An O-ring of 1 mm cord seals a 3.94 mm piston rod in a small air cylinder. It lies at the bottom of a seat 5.7 mm across and 2.7 mm deep, which opens through a taper 0.3 mm long into the 6 mm cylinder bore. We need a part that keeps the ring there.

From the floor of the seat: the O-ring needs 1.3 mm of length, and the piston's rubber bumper must land on a flat face at 3.2 mm, with up to 19.8 N. The bumper's contact reaches 5.2 mm diameter. The rod slides through and must not touch.

The part goes in from the cylinder's side and may never work loose at 180 strokes a minute. The body is hard-anodised aluminium. 5,000 a year.

A small flanged bush, turned from C360 brass, holds the seal and gives the bumper its landing face.

The spigot is 1.4 mm long, so 1.3 mm of the seat stays free for the O-ring. It measures 5.73 mm in a 5.7 mm seat; that 0.03 mm of interference holds it without a thread or clip. A tapered lead-in starts it straight.

The flange stops it at the right depth. It is 0.5 mm thick and puts the landing face at 3.2 mm. At 5.94 mm it just clears the cylinder bore, and its underside is coned to match the taper. Landings push the bush further home, never out.

The 4.1 mm hole clears the rod by 0.08 mm all round, and is still small enough to back up the O-ring.

CAD program (FreeCAD, mm):

```python
"""Seal holder. y = 0 is the mouth of the seat, 2.7 mm from its floor, and y points into the cylinder."""

import FreeCAD as App
import Part
from FreeCAD import Vector

BORE = 6
SEAT_D = 5.7
LEAD_R, LEAD_L = 0.15, 0.3  # lead-in for seals and press fits
PLAY = 0.06
HOLDER_L, HOLDER_BORE, HOLDER_GRIP, FLANGE_D, FLANGE_T = 1.4, 4.1, 0.03, BORE - PLAY, 0.5


def turned(profile):
    """Revolves (radius, y) points about the y axis."""
    points = [Vector(r, y, 0) for r, y in profile]
    face = Part.Face(Part.makePolygon(points + points[:1]))
    return face.revolve(Vector(0, 0, 0), Vector(0, 1, 0), 360)


HOLDER_PROFILE = [
    ((SEAT_D + HOLDER_GRIP - LEAD_R) / 2, -HOLDER_L), ((SEAT_D + HOLDER_GRIP) / 2, LEAD_L - HOLDER_L),
    ((SEAT_D + HOLDER_GRIP) / 2, 0), (FLANGE_D / 2, LEAD_L * (FLANGE_D - SEAT_D) / (BORE - SEAT_D)), (FLANGE_D / 2, FLANGE_T)]

holder = turned([(HOLDER_BORE / 2, -HOLDER_L), *HOLDER_PROFILE, (HOLDER_BORE / 2, FLANGE_T)])

result = holder
Part.show(result)
```
